An 11 kg battery pack, 201 mm wide, slides sideways into an indoor cart, and something must hold it in at the open end yet come off quickly for a battery change. The pack's end has two 10 mm pegs at ±35 mm, parallel for 6 mm and then tapered; on the same line, the frame has two 14 mm posts with M5 threads at ±118 mm, their faces 2.5 mm beyond the pack's end. A plug begins 22 mm above that line, rubber pads 12 mm across and 3 mm thick are available to take up play, and the pack may push outwards with 200 N in a knock. We fit 400 a year.

A plain bar across the pack does the job with two screws. It is laser-cut from 3.04 mm S235, 256 × 26 mm, with rounded corners, and zinc-plated.

The posts leave 2.5 mm between bar and pack. Two 3 mm rubber pads on the bar are squeezed by 0.5 mm there, so the pack cannot rattle. The pegs pass through 11 mm holes. Their taper guides the bar on, and their parallel part then holds the pack against sliding across.

Half the bar's height is 13 mm, which leaves 9 mm below the plug, so the bar and plug can be handled separately.

With the pads 43 mm inside the screws, a 200 N push bends the bar by 100 N × 43 mm. At a peg hole only 15 mm of width remains, and the stress is 4300 / 23 = 186 MPa, below the steel's 235 MPa yield.

The model, in build123d:

```python
"""Battery retainer."""

import math
from build123d import *

SHEET_T = 3.04
CLEAR = {3: 3.4, 4: 4.5, 5: 5.5, 6: 6.6, 8: 9, 16: 17}  # ISO 273 clearance holes
RETAINER_SCREWS, BATTERY_PEGS, BATTERY_PADS = ([(x, 0), (-x, 0)] for x in (118, 35, 75))
CUT = Mode.SUBTRACT


def outline(*corners):
    """A face through corners (x, y) or (x, y, radius)."""
    points, runs, edges = [Vector(c[0], c[1]) for c in corners], [], []
    for k, corner in enumerate(corners):
        p = points[k]
        if len(corner) == 2:
            runs.append((p, p))
            continue
        a, b = (points[k - 1] - p).normalized(), (points[(k + 1) % len(points)] - p).normalized()
        half = math.acos(a.dot(b)) / 2
        reach = corner[2] / math.tan(half)
        runs.append((p + a * reach, p + (a + b).normalized() * corner[2] * (1 / math.sin(half) - 1), p + b * reach))
    for run, after in zip(runs, runs[1:] + runs[:1]):
        if len(run) == 3:
            edges.append(Edge.make_three_point_arc(*run))
        if (after[0] - run[-1]).length > 1e-6:
            edges.append(Edge.make_line(run[-1], after[0]))
    face = Face(Wire(edges))
    return face if face.normal_at().Z > 0 else outline(*corners[::-1])


def both_sides(*corners):
    """Corners, and their mirror images about x = 0."""
    return [*corners, *((-c[0], *c[1:]) for c in corners[::-1])]


def holes(d, points):
    """Round holes in the open sketch."""
    with Locations(*points):
        Circle(d / 2, mode=CUT)


top = 13
slotted = False

half = RETAINER_SCREWS[0][0] + 10
with BuildPart() as plate:
    with BuildSketch():
        add(outline(*both_sides((half, -13, 5), (half, top, 5))))
        holes(CLEAR[5], RETAINER_SCREWS)
        holes(11, BATTERY_PEGS)
        if slotted:
            with Locations(*BATTERY_PEGS):
                SlotOverall(16, 11, mode=CUT)
    extrude(amount=SHEET_T)

result = plate.part
```
